Two horizontal beams that carry a moving arm end at this rail in the top of a welded frame. Take x = 0 at the rail's middle, y from the front of the sill cover, which stands 67 mm ahead of the welded frame, and z up from the top of the frame's base. It joins cross members at y = 137 and 713.8, rests at z = 753.8 on a 35 mm post at y = 648.7 and on a second post up to y = 162, and must stay below the roof at z = 788.8. The beams come from the left with M6 threads in their ends, at y = 185, 205, 675 and 695, z = 772; the screws go in from the right. At its end stop, the arm's buffer strikes the left face at y = 515 with about 410 N. A cable post needs an M4 thread on the right, at y = 400. We build 120 frames a year.

The gap between post and roof is 35 mm, and 35 x 35 x 2 mm box section in S235 fills it. Sawn to 576.8 mm, the rail fits between the two cross members and welds to them and to the rear post.

The buffer's blow sets the strength. At y = 515 it gives 410 x 378 x 199 ÷ 577 = 53,000 N mm, or 19 MPa, and the rail bends about 0.13 mm.

For the beams, the left wall has four 6.6 mm holes and the right wall four 12 mm holes opposite them. Screw head and key pass through the large holes, and the head bears inside on the left wall, so tightening doesn't crush the tube. These holes are drilled from a jig on the finished frame, because welding would move them. The cable post gets a flush M4 rivet nut, as the wall is too thin to tap.

The model, in FreeCAD:

```python
"""Middle top rail."""

import FreeCAD as App
import Part
from FreeCAD import Vector

SKIN, TUBE_WALL, TUBE_R = 1.2, 2, 3
CLEAR = {2: 2.4, 2.5: 2.9, 3: 3.4, 4: 4.5, 5: 5.5, 6: 6.6}
RIVET_NUTS, RIVET_SINK = {3: (5, 7.5, 3.5), 4: (6, 8.5, 4.5), 5: (7, 10, 5.5)}, 1.3  # hole, length as set and length of thread; the head lies flush
DEPTH = 750
HEIGHT = 790
POST = 35
POST_H = HEIGHT - SKIN - POST
TOP_RAIL_Z = POST_H + POST / 2
SASH_BACK = 100
FRAME_Y = SASH_BACK + 2  # front face of the posts
FRONT_Y = FRAME_Y + POST / 2
BACK_Y = DEPTH - SKIN - POST / 2
FRONT_FACE = FRONT_Y + POST / 2
KEY_HOLE = 12
BEAM_H = 30
BEAM_Z = 757
BEAM_Y = (195, 685)
BEAM_SCREWS = 20
BEAM_MID = BEAM_Z + BEAM_H / 2
CORD_AT = (400, TOP_RAIL_Z)
X = Vector(1, 0, 0)


def pair(pitch, middle=0):
    return (middle - pitch / 2, middle + pitch / 2)


def rounded_bar(size, radius, start, end):
    """Square bar along y, centred on the rail's axis, with rounded long edges."""
    length = end - start
    bar = Part.makeBox(size, length, size, Vector(-size / 2, start, TOP_RAIL_Z - size / 2))
    return bar.makeFillet(radius, [e for e in bar.Edges if abs(e.Length - length) < 1e-6])


def tube(size, start, end):
    """Square box section."""
    outside = rounded_bar(size, TUBE_R, start, end)
    inside = rounded_bar(size - 2 * TUBE_WALL, TUBE_R - TUBE_WALL, start, end)
    return outside.cut(inside)


def wall_holes(points, d, way):
    """Cutters that pass through the wall and end in the hollow."""
    return [Part.makeCylinder(d / 2, TUBE_WALL + 1, p, way) for p in points]


def nut_seats(points, d, way):
    """Countersunk holes in a tube's wall, for blind rivet nuts."""
    r = RIVET_NUTS[d][0] / 2
    sinks = [Part.makeCone(r + RIVET_SINK, r, RIVET_SINK, p, way) for p in points]
    return wall_holes(points, 2 * r, way) + sinks


def beam_holes(x):
    return [Vector(x, y, BEAM_MID) for middle in BEAM_Y for y in pair(BEAM_SCREWS, middle)]


def beam_seats(side):
    """Screw holes in the wall at which the beams end, and key holes in the other."""
    screws = wall_holes(beam_holes(side * POST / 2), CLEAR[6], Vector(-side, 0, 0))
    keys = wall_holes(beam_holes(-side * POST / 2), KEY_HOLE, Vector(side, 0, 0))
    return screws + keys


rail = tube(POST, FRONT_FACE, BACK_Y - POST / 2)
rail = rail.cut(beam_seats(-1))
rail = rail.cut(nut_seats([Vector(POST / 2, *CORD_AT)], 4, -X))

result = rail
Part.show(result)
```
